A needle valve's stem must not be able to leave its housing, whether pushed by air or wound out by a strong hand; this part is the stop, and it also carries the rear end of a friction spring. Measured outward from the front of the housing's 11.112 mm hexagon, it fits an M8 x 0.75 spigot threaded from 1.3 to 5 mm, lets a 3.95 mm shank through, and stops the stem's 5 mm shoulder at 7 mm with up to about 700 N. The spring, 10 mm inside and 12 mm outside, stands at 3 mm and presses with 21 N; a knob skirt of about 14.2 mm bore turns round everything, and the knob's insert comes to 9.5 mm. It is tightened to 2 N·m, and 10,000 are made a year.

Brass hexagon bar of 11.112 mm, the housing's own size, lets one spanner fit both. Its corners are 12.8 mm across and clear the skirt. The nut is turned and nickel plated.

The hexagon is 3 mm thick and its front face seats the spring. From there a 9.6 mm barrel guides the coils with 0.2 mm clearance a side.

Inside, 5.5 mm of thread runs into an undercut of 8.2 x 1.5 mm, which gives the tap's lead somewhere to go. The floor beyond is 1.5 mm thick with a 4.1 mm hole. The stem's shoulder lands on a ring of 6.4 mm², so 700 N gives about 110 MPa. The barrel's thinnest wall, 0.7 mm at the undercut, carries the same force at 36 MPa. At 8.5 mm overall, the nut stays 1 mm clear of the knob's insert.

The part in FreeCAD (millimetres):

```python
"""Retaining nut."""

import FreeCAD as App
import Part
from FreeCAD import Vector
from math import cos, radians, sin, tan

CHAMFER = 0.3
HEX_AF = 11.112
SPIGOT_D = 8
NUT_L, NUT_DEPTH, NUT_HOLE, UNDERCUT_D, UNDERCUT_L = 8.5, 7, 4.1, 8.2, 1.5
NUT_HEX_L, NUT_D = 3, 9.6

thread_end = NUT_DEPTH - UNDERCUT_L
hex_r = HEX_AF / 2 / cos(radians(30))
hexagon = Part.makePolygon([
    Vector(hex_r * cos(radians(a)), hex_r * sin(radians(a)), 0)
    for a in (0, 60, 120, 180, 240, 300, 0)
])
nut = Part.Face(hexagon).extrude(Vector(0, 0, NUT_HEX_L))

# 30 degree chamfer on the corners
profile = Part.makePolygon([
    Vector(HEX_AF / 2, 0, NUT_HEX_L),
    Vector(HEX_AF, 0, NUT_HEX_L),
    Vector(HEX_AF, 0, NUT_HEX_L - HEX_AF / 2 * tan(radians(30))),
    Vector(HEX_AF / 2, 0, NUT_HEX_L),
])
corners = Part.Face(profile).revolve(Vector(0, 0, 0), Vector(0, 0, 1), 360)
# Turn the seam to the middle of a flat, so that it splits no corner
corners.rotate(Vector(0, 0, 0), Vector(0, 0, 1), 30)
nut = nut.cut(corners)

# Barrel that guides the spring
barrel = Part.makeCylinder(NUT_D / 2, NUT_L)
top_edges = [e for e in barrel.Edges if e.BoundBox.ZMin > NUT_L - CHAMFER]
barrel = barrel.makeChamfer(CHAMFER, top_edges)
nut = nut.fuse(barrel)

bore = Part.makeCylinder(SPIGOT_D / 2, thread_end).multiFuse([
    Part.makeCylinder(UNDERCUT_D / 2, UNDERCUT_L, Vector(0, 0, thread_end)),
    Part.makeCylinder(NUT_HOLE / 2, NUT_L),
])

result = nut.cut(bore).removeSplitter()
Part.show(result)
```
